Between the 400 V and the 10 kV winding of a transformer coil stands an insulating wall in oil. The coil is oval: its half-round ends have their centres at 50 and -63.5 mm from the limb's axis. The inner winding has a radius of 83 mm there. Spacer strips on the inner winding reach out to a radius of 86 mm, and the outer winding begins at 91 mm. The strips are 6 mm wide and ten in number, one on each flat side and four round each end, 45° apart; ten more stand in line with them outside the wall. At least 2.5 mm of the room from 86 to 91 mm must remain as an oil duct outside the wall. The inner foil is 290 mm high and the outer winding 286 mm, both centred in a coil 310 mm high. The wall has to help the gap through 35 kV for a minute and a 75 kV impulse, at about 100 °C. 1,800 are needed a year.

A single wide oil gap is weaker than the same distance divided by solid insulation, since a stray fibre or bubble can bridge it. The wall's task is to divide it.

I wind glued paper straight onto the spacer strips. It needs no mandrel of its own, has no open seam, and soaks up oil when the coil is dried and filled.

Strips 45° apart are too few for this. Taut paper runs straight from one to the next, and at 45° it would dip to a radius of 80.6 mm, below the inner winding's 83 mm: it would lie on the foil and shut the duct there. So I ask the strips' designer for five more at each end in each of the two ducts, 20 to a duct in place of ten, so that they stand every 22.5° from one flat side to the other. The wall can't be wound without them. Two of the new strips differ from the rest. In the middle of the front end, the inner one stands on the foil's copper bar, whose face lies 1.5 mm deeper than the winding's round, so it is 4.5 mm thick in place of 3 mm. In the middle of the rear end, the outer one stops level with the top of the outer winding, 12 mm below the wall's edge, because the lead from that winding's start comes up there. The paper then dips by only 1.1 mm and leaves 1.9 mm of the inner duct at its narrowest. The outer winding's wire dips about as much, so the outer duct keeps 2.9 mm. The model below draws only the wall, and draws its ends truly round, without these dips.

The room from 86 to 91 mm allows 2.5 mm at most. I choose a wall of 2 mm, out to a radius of 88 mm, and leave 3 mm for the outer duct, a little more than asked, because the outer winding sheds heat there.

The wall is as high as the whole coil, 310 mm. It stands 10 mm past the foil and 12 mm past the outer winding at each end, so a discharge has to climb round its edge.

The part in build123d (millimetres):

```python
"""Coil barrier."""

from build123d import *

LIMB_FLAT = 94
COIL_H = 310
LV_OUT = 83
DUCT = 3
BARRIER_T = 2
START_BULGE, FINISH_BULGE = 7, 6.5  # what the copper bar on each end of the foil adds to the inner winding's front
LIMB_ENDS = (LIMB_FLAT / 2, -LIMB_FLAT / 2)
FOIL_ENDS = (LIMB_ENDS[0], LIMB_ENDS[1] - START_BULGE)
COIL_ENDS = (FOIL_ENDS[0] + DUCT, FOIL_ENDS[1] - DUCT - FINISH_BULGE)
DUCT_PLAY = 0.05
BARRIER_R = LV_OUT + DUCT  # the faces of the strips, which must stand every 22.5 degrees round the ends to keep the taut paper off the foil
inner = BARRIER_R + DUCT_PLAY
outer = BARRIER_R + BARRIER_T
height = COIL_H
inner_ends = COIL_ENDS
outer_ends = COIL_ENDS

with BuildPart() as piece:
    with BuildSketch():
        for radius, (rear, front), mode in ((outer, outer_ends, Mode.ADD), (inner, inner_ends, Mode.SUBTRACT)):
            with Locations((0, (rear + front) / 2)):
                SlotCenterToCenter(rear - front, 2 * radius, rotation=90, mode=mode)
    extrude(amount=height)

result = piece.part
```
